- Closes the opening in a toy robot's belly through which an infrared receiver and a 940 nm emitter look out. The electronics should not be visible.
- Datum: the emitter's axis, where it crosses the flat belly face.
- Surrounding trim leaves a kite-like opening from 12.1 mm below the datum to 4.9 above, 11.3 wide at its widest, 8 below. The trim stands up to 3.2 mm off the face. At the widest point, on the robot's left, a notch in the trim's back, 1.6 mm high and 1 deep, runs 0.65 past the opening: room for the vestige of a gate.
- The hole in the belly wall behind has the same outline, about 1.3 mm smaller all round.
- A soft black sleeve, 3.5 mm across, surrounds the emitter. Its free end reaches 5.0 mm in front of the belly face. The window must push it back by 0.5 to 1 mm, squarely, so that no light leaks sideways to the receiver.
- Touched by children; indoor use.
- Quantity: 100,000 a year.

Infrared has to pass while the eye sees a dark panel. That calls for polycarbonate in a dark grade that transmits at 940 nm, injection moulded.

The sleeve sets the depth. The window is a hollow cap 5.5 mm deep with a 1.3 mm wall, so its inner face lies 4.2 mm in front of the belly. It presses the sleeve back by 0.8 mm. Where the sleeve lands, the inside is flat and just wider than its 3.5 mm, which lets the whole end seal.

The outline is 11 mm wide and 16.8 high, with about 0.15 mm of play in the trim. The gate sits on the rim's edge at the trim's notch, where its vestige may stand out by just under 0.8 mm. The notch is closed toward the front, so the window must be laid on the belly first, and the trim put over it before the cement sets. The 1.3 mm rim rests on the ledge round the belly hole and is cemented there. The sides are nearly straight for 3.5 mm, then slope in at about 45° to the front flat, so no sharp edge stands proud.

CAD program (build123d, mm):

```python
"""Sensor window, drawn where it sits in the robot: the brief's datum is at (0, -33, 232), the front faces -Y and Z is up."""

import math
from functools import cache
from itertools import combinations
from build123d import *

Y = Vector(0, 1, 0)
BELLY_Y = -33
SENSOR_WINDOW = [(0, 220), (3.5, 220.8), (5.5, 224), (5, 229), (3.6, 235), (2, 236.5), (0, 236.8)]


def cut(*tools):
    add(list(tools), mode=Mode.SUBTRACT)


def whole(half):
    """The symmetric outline whose left half is given."""
    return [*half, *((-x, z) for x, z in reversed(half) if x)]


def spot(axis, level, u, v):
    """A point at that level on an axis; (u, v) is (y, z) across X, (x, z) across Y and (x, y) across Z."""
    return Vector(level, u, v) if axis.X else Vector(u, level, v) if axis.Y else Vector(u, v, level)


@cache
def facet_planes(points):
    planes = {}
    for a, b, c in combinations(points, 3):
        (ux, uy, uz), (vx, vy, vz) = ([q - p for p, q in zip(a, k)] for k in (b, c))
        n = (uy * vz - uz * vy, uz * vx - ux * vz, ux * vy - uy * vx)
        if (size := math.hypot(*n)) > 1e-6:
            for nx, ny, nz in ([way * k / size for k in n] for way in (1, -1)):
                d = nx * a[0] + ny * a[1] + nz * a[2]
                if all(nx * x + ny * y + nz * z < d + 1e-7 for x, y, z in points):
                    planes[round(nx, 6), round(ny, 6), round(nz, 6)] = (Vector(nx, ny, nz), d)
    return list(planes.values())


def faceted(axis, layers, grow=0, twin=False):
    """The convex body over the corners of its layers, with every facet but the first layer moved out by grow. A room (grow < 0) runs past the first layer. twin: symmetric in x."""
    points = tuple(dict.fromkeys(tuple(spot(axis, level, way * u, v)) for level, corners in layers for u, v in corners for way in ((1, -1) if twin else (1,))))
    base = axis * math.copysign(1, layers[0][0] - layers[-1][0])
    planes = [(n, d + (grow if n.dot(base) < 0.999999 else 0.5 * (grow < 0))) for n, d in facet_planes(points)]
    faces = []
    for n, d in planes:
        plane = Plane(n * d, z_dir=n)
        ring = [tuple(plane.origin + plane.x_dir * u + plane.y_dir * v) for u, v in ((-999, -999), (999, -999), (999, 999), (-999, 999))]
        for (mx, my, mz), e in ((tuple(m), e) for m, e in planes if m is not n):
            out = [mx * x + my * y + mz * z - e for x, y, z in ring]
            kept = []
            for p, q, s, t in zip(ring, ring[1:] + ring[:1], out, out[1:] + out[:1]):
                kept += [p] * (s <= 1e-8) + ([tuple(i + (j - i) * s / (s - t) for i, j in zip(p, q))] if min(s, t) < -1e-8 and max(s, t) > 1e-8 else [])
            ring = kept
        ring = [p for p, q in zip(ring, ring[1:] + ring[:1]) if math.dist(p, q) > 1e-6]
        if len(ring) > 2:
            faces.append(Face(Wire.make_polygon(ring)))
    return Solid(Shell(faces)).fix()


def shrunk(outline, by):
    """An outline drawn in toward its middle by about so much."""
    middle = [(min(c) + max(c)) / 2 for c in zip(*outline)]
    return [tuple(m + (p - m) * (1 - by / (max(c) - m)) for p, m, c in zip(point, middle, zip(*outline))) for point in outline]


def window_form(grow=0):
    outline = whole(SENSOR_WINDOW)
    return faceted(Y, [(BELLY_Y, outline), (BELLY_Y - 3.5, shrunk(outline, 0.25)), (BELLY_Y - 5.5, shrunk(outline, 2.2))], grow)


@cache
def make_sensor_window():
    with BuildPart() as part:
        add(window_form())
        cut(window_form(-1.3))
    return part.part


result = make_sensor_window()
```
